- Left front corner and leg of a bedside cabinet; 200 a year. Visible, red-brown.
- Datum: floor z 0; front face y 0, backward positive; opening face x 0, outward positive. Top at z 790; room to x 48.
- Rail tenons, 8 thick and 22 long, enter at x 0: y 6–14 and 20–28 at z 646–660 and 769–783; y 6–14 at z 246–285.
- Side panel: shoulder at y 48; tongue x 26–35, 10 long, z 242–790.
- Strips and floor wrap the rear opening corner with a 3 mm inside radius.
- A door stop is glued to the opening face, z 291–640.
- Foot cap centred at x 24, y 24: bore 21, floor z 2, rim z 25, 34 across, mouth chamfered 3.
- Below the case, a slim round leg.
- Load: 150 N sideways at the foot.
- The lathe takes 500 mm.

The leg and post are one piece of cherry, so no joint sits at the top of the leg, where a dragged foot gives 150 N × 230 mm = 34.5 Nm, or 3.6 MPa in the 46 mm leg. At 787 long it won't fit the lathe, so the router shapes the leg, one half at a time.

The leg tapers to 31, inside the cap's 34 mm rim. Its 20.8 mm tip stops 1 mm above the cap's floor, and its 3 mm root radius sits under the chamfered mouth.

The post is 48 square. Mortises are 22.5 deep and run 2.4 past each tenon edge, so that square tenons clear the 3 mm end radii. Their mouths are eased by 1. The side's groove begins 25.9 from the opening, beyond the mortise floors, and is open at the top. The outer front corner is rounded to 12, and the rear opening corner to 3 for the parts that wrap it.

The part in CadQuery (millimetres):

```python
"""Front post left. Origin and y, z as in the brief, but x runs the other way: outward is negative."""

import cadquery as cq

WIDTH = 400
HEIGHT = 790
POST, POST_R, ARRIS_R = 48, 12, 3
HALF = WIDTH / 2 - POST  # half of the opening
CASE_Z = 242  # underside of the case
FIT, SLACK = 0.1, 0.5  # glue line at each cheek, and room at the floor of a joint or at a sawn end
LEAD = 1  # lead-in on mortises and tongues
LEG_H, LEG_TOP_D, LEG_FOOT_D, COVE_R = 230, 46, 31, 6
TIP_D, TIP_L, FERRULE_H = 21, 22, 25
TIP_ROOT_R = 3  # the tip keeps the cutter's radius, under the ferrule's chamfered mouth
RAIL_D, TOP_H, MIDDLE_Z, MIDDLE_H, BOTTOM_H = 34, 25, 642, 22, 47
TENON_T, TENON_L, CHEEK, SHOULDER, MORTISE_R = 8, 22, 6, 4, 3
OVERRUN = 2.4  # a mortise runs past its square tenon until the tenon's corners meet its radii
SINGLE, TWIN = (CHEEK,), (CHEEK, RAIL_D - CHEEK - TENON_T)
# each rail: z, height, rows of tenons, shoulder under and over them
TOP = (HEIGHT - TOP_H, TOP_H, TWIN, SHOULDER, SHOULDER + MORTISE_R)
MIDDLE = (MIDDLE_Z, MIDDLE_H, TWIN, SHOULDER, SHOULDER)
BOTTOM = (CASE_Z, BOTTOM_H, SINGLE, SHOULDER, SHOULDER)
SIDE_T, SIDE_INSET = 18, 4
SIDE_X = WIDTH / 2 - SIDE_INSET - SIDE_T  # inner face
TONGUE_T, TONGUE_L = 9, 10


def block(xs, ys, zs):
    """A box between two values on each axis."""
    size = [b - a for a, b in (xs, ys, zs)]
    return cq.Workplane("XY").box(*size, centered=False).translate((xs[0], ys[0], zs[0]))


def rout(xs, ys, zs, axis, radius):
    """A routed pocket: its corners along the axis keep the cutter's radius."""
    return block(xs, ys, zs).edges("|" + axis).fillet(radius)


def housing(start, thickness):
    """The two walls of the groove for a board."""
    return start - FIT, start + thickness + FIT


FOOT_Z = FERRULE_H - TIP_L
TIP = (TIP_D / 2 - FIT, FOOT_Z), (TIP_D / 2 - FIT, FERRULE_H)
TAPER = (LEG_FOOT_D / 2, FERRULE_H), (LEG_TOP_D / 2, LEG_H)

part = block((-POST, 0), (0, POST), (FOOT_Z, HEIGHT))
part = part.edges("|Z").edges("<X and <Y").fillet(POST_R)
part = part.edges("|Z").edges(">X and >Y").fillet(ARRIS_R)

for z, h, rows, under, over in (TOP, MIDDLE, BOTTOM):
    for y in rows:
        zs = (z + under - OVERRUN, z + h - over + OVERRUN)
        part = part.cut(rout((-TENON_L - SLACK, 0), housing(y, TENON_T), zs, "X", MORTISE_R))

# the mouths of the mortises
part = (
    part.faces(">X")
    .edges(cq.selectors.BoxSelector((-1, 1, CASE_Z), (1, RAIL_D, HEIGHT - 1)))
    .chamfer(LEAD)
)

# the round leg
profile = [(POST, FOOT_Z), (POST, LEG_H), *TAPER[::-1], *TIP[::-1]]
waste = (
    cq.Sketch()
    .polygon([*profile, profile[0]])
    .vertices(cq.selectors.NearestToPointSelector((*TAPER[1], 0)))
    .fillet(COVE_R)
    .reset()
    .vertices(cq.selectors.NearestToPointSelector((*TIP[1], 0)))
    .fillet(TIP_ROOT_R)
    .reset()
)
part = part.cut(
    cq.Workplane("XZ", origin=(-POST / 2, POST / 2, 0))
    .placeSketch(waste)
    .revolve(360, (0, 0, 0), (0, 1, 0))
)

# the groove for the side
near, far = housing(SIDE_X - HALF, TONGUE_T)
part = part.cut(
    rout(
        (-far, -near),
        (POST - TONGUE_L - SLACK, POST),
        (CASE_Z - OVERRUN, HEIGHT + POST),
        "Y",
        MORTISE_R,
    )
)

result = part
```
